The free end of turning work on a small router rests on a fixed point, which this part provides. Datum: the front face of the quill that holds it, on the axis.

- Quill: 22 mm diameter, with a socket 10 mm in diameter (JS6) and 16 mm deep. The part must stay put by its fit alone and seat against the front face.
- Work: centre-drilled at 60 degrees, up to 50 mm in diameter, turning at up to 90 rpm while the point stands still.
- The cutter works right up to the end of the work. The nut round it is 19 mm across and must not meet the quill.
- Load: 150 N across the tip.
- One per machine, 800 a year. It must resist wear with little grease.

The work rubs on a point that stands still, so hardness comes first. I use O1 tool steel, turned soft with stock left on, oil-hardened to 60 HRC, then ground on shank and point together so that they run true.

The tip stands 34 mm out, which clears the nut's 9.5 mm radius easily. At that lever 150 N gives 5.1 N m at the shoulder. A 10 mm shank sees 5,100 / 98 = 52 MPa, little for this steel.

The shank is 10.02 mm, about 0.02 mm over the socket, and 14 mm long. It presses in without touching the bottom, and a taper at its end starts it straight. The body is 12 mm in diameter, so its small shoulder seats on the quill's face. The 60 degree cone ends in a 0.6 mm flat instead of a sharp point.

The model, in build123d:

```python
"""Centre."""

import math
from build123d import *

CENTRE_D, CENTRE_L, CENTRE_SHANK, CENTRE_SHANK_L, CENTRE_PRESS = 12, 34, 10, 14, 0.02


def turned(*points):
    """The half section of a turned piece about z, from (diameter, z) pairs."""
    with BuildSketch(Plane.XZ) as half:
        Polygon(*[(d / 2, z) for d, z in points], align=None)
    return half.sketch


def solid_of(outline):
    return turned((0, outline[0][1]), *outline, (0, outline[-1][1]))


CENTRE_TIP = 0.6
CENTRE_CONE = (CENTRE_D - CENTRE_TIP) / 2 / math.tan(math.radians(30))  # a 60 degree centre
CENTRE = [
    (CENTRE_SHANK - 0.8, -CENTRE_SHANK_L), (CENTRE_SHANK + CENTRE_PRESS, 1 - CENTRE_SHANK_L), (CENTRE_SHANK + CENTRE_PRESS, 0),
    (CENTRE_D, 0), (CENTRE_D, CENTRE_L - CENTRE_CONE), (CENTRE_TIP, CENTRE_L)]

with BuildPart() as centre:
    revolve(solid_of(CENTRE), Axis.Z)

result = centre.part
```
